This wall closes the back of a desk bin, carries its circuit board and props its open lid. Datum: middle of the bottom edge; x to the right seen from the front, z up.
- Side walls: 3 mm MDF, inner faces x = ±45 mm, slots 3.15 x 20.3 mm high at z = 45 and 105. Keys, 3 x 10.03 mm, pass through this part against their outer faces.
- Floor tab: 40 mm wide, z = 3 to 6.
- Lid: 3 mm thick, pivot 2 mm ahead of the inner face at z = 153.2. It reaches 92 mm ahead of the pivot and 3.25 mm behind it, but 0.25 over the middle 18.5 mm. Open, it weighs 0.2 N and must rest about 6 degrees past upright.
- Board: M3 screws on 62 x 36 mm, centred at z = 98.
- Sensor lead: runs up the right wall; its plug, 10.2 x 2.5 mm, must pass near z = 122.
- Servo lead: tied near x = -38, z = 110.
- 1,000 a year.

The slots set 3 mm sheet, and MDF cut by laser gives every opening in one pass.

Over this wall, the lid's rear corners sweep down to z = 150.2 mm, so it stops at 149. Only a tongue 16 mm wide rises to 158, inside the lid's 18.5 mm gap. The lid leans on its top edge, 5 mm from the pivot. That is enough for the lid's weight but not for a hand that presses on the open lid: a mere 3 N at its far edge puts 3 x 92 / 5 = 55 N on the tongue, and 55 x 9 / 24 mm³ = 21 MPa on its root, about what MDF bears.

Four tabs stand 7 mm past the side walls, each with a 3.4 x 10 mm eye for a key. A notch 5 x 11 mm in the right edge, with its top at z = 128, passes the plug. The board's holes are 3.4 mm, as are two holes 7 mm apart for a cable tie.

The model, in OpenSCAD:

```openscad
// Rear wall, drawn flat: y is the brief's z, and the outer face lies at z = 0, the inner at z = SHEET.

$fn = 96;

SHEET = 3;  // measured for each batch of MDF (2.8 to 3.2): slots and eyes follow it, and the laser's kerf offset stays as it is
SLOT_W = SHEET + 0.15;
SLOT_PLAY = 0.3;  // along a slot
LEAD_IN = 0.4;  // eases the corners of the tabs into their slots
INSIDE_W = 90;
REAR_H = 149;  // under the sweep of the lid's rear edge
INNER_X = INSIDE_W / 2;
OUTER_X = INNER_X + SHEET;
FLOOR_Z = 3;
FLOOR_TAB = 40;
TONGUE_W = 16;
TONGUE_TOP = 158;  // a rest for the lid's own 0.2 N, not a handle: it bears 3 N at the lid's edge
NOTCH_W = 5;  // lets the sensor lead out at the rear wall's right edge
NOTCH_TOP = 128;
NOTCH_H = 11;  // passes the lead's flat plug
TAB_H = 20;
TAB_OUT = 7;
TAB_LOW = 45;
TAB_HIGH = 105;
EYE_W = SHEET + 0.4;
EYE_H = 10;
BOARD_Z = 98;
BOARD_HOLES = [62, 36];
WALL_HOLE = 3.4;
TIE_X = -38.5;  // through two holes in the rear wall
TIE_Z = 110;
TIE_PITCH = 7;
eps = 0.01;

module tab_pair() {
    length = 2 * (OUTER_X + TAB_OUT);
    hull() {
        square([length - 2 * LEAD_IN, TAB_H], center = true);
        square([length, TAB_H - 2 * LEAD_IN], center = true);
    }
}

// What the front and rear walls share: four pierced tabs and the floor's slot.
module end_wall_sketch(height) {
    difference() {
        union() {
            translate([-INSIDE_W / 2, 0])
                square([INSIDE_W, height]);
            for (y = [TAB_LOW, TAB_HIGH])
                translate([0, y])
                    tab_pair();
        }
        // a key grips its eye's top and bottom, and bars the side wall's way out
        for (y = [TAB_LOW, TAB_HIGH], side = [-1, 1])
            translate([side * (OUTER_X + SHEET / 2), y])
                square([EYE_W, EYE_H], center = true);
        translate([0, FLOOR_Z + SHEET / 2])
            square([FLOOR_TAB + SLOT_PLAY, SLOT_W], center = true);
    }
}

linear_extrude(height = SHEET)
    difference() {
        union() {
            end_wall_sketch(REAR_H);
            translate([-TONGUE_W / 2, REAR_H - eps])
                square([TONGUE_W, TONGUE_TOP - REAR_H + eps]);
        }
        translate([INNER_X - NOTCH_W, NOTCH_TOP - NOTCH_H])
            square([NOTCH_W + eps, NOTCH_H]);
        // for the carrier board
        for (x = [-1, 1], y = [-1, 1])
            translate([x * BOARD_HOLES[0] / 2, BOARD_Z + y * BOARD_HOLES[1] / 2])
                circle(d = WALL_HOLE);
        // for the cable tie
        for (side = [-1, 1])
            translate([TIE_X + side * TIE_PITCH / 2, TIE_Z])
                circle(d = WALL_HOLE);
    }
```
